- Fixes a bought battery holder to the wooden deck of a toy car.
- Holder: 58 mm long. Between its two rounded cell troughs the underside has a flat 14.7 mm wide, running its full length.
- Deck: flat planed pine, 38 mm wide, not perfectly smooth.
- The holder weighs about 53 g with its cells. Fingers prising out a cell pull up with 20 N.
- Fitted by pupils, in a dry classroom, with no drying time.
- 10,000 a year.

With no drying time allowed, double-sided adhesive foam is the simplest answer, and 1 mm of it takes up the unevenness of planed wood.

The pad follows the holder's flat: 15 mm wide, as anything wider would only face the curved troughs, and 54 mm long, so that it stays 2 mm inside each end. That gives about 790 mm² of contact, and 20 N spread over it is 0.025 MPa. Prising at one end peels the tape instead of pulling it evenly, so that still needs a trial.

The corners have a 2 mm radius, since a square corner is where tape starts to lift. A steel-rule die cuts the pads from the roll.

The model, in FreeCAD:

```python
"""Tape pad."""

import FreeCAD as App
import Part
from FreeCAD import Vector

PAD_L, PAD_W, PAD_T, PAD_R = 54, 15, 1, 2  # double-sided foam tape

pad = Part.makeBox(PAD_W, PAD_L, PAD_T, Vector(-PAD_W / 2, -PAD_L / 2, 0))
corners = [e for e in pad.Edges if abs(e.CenterOfMass.z - PAD_T / 2) < 1e-6]
pad = pad.makeFillet(PAD_R, corners)

result = pad
Part.show(result)
```
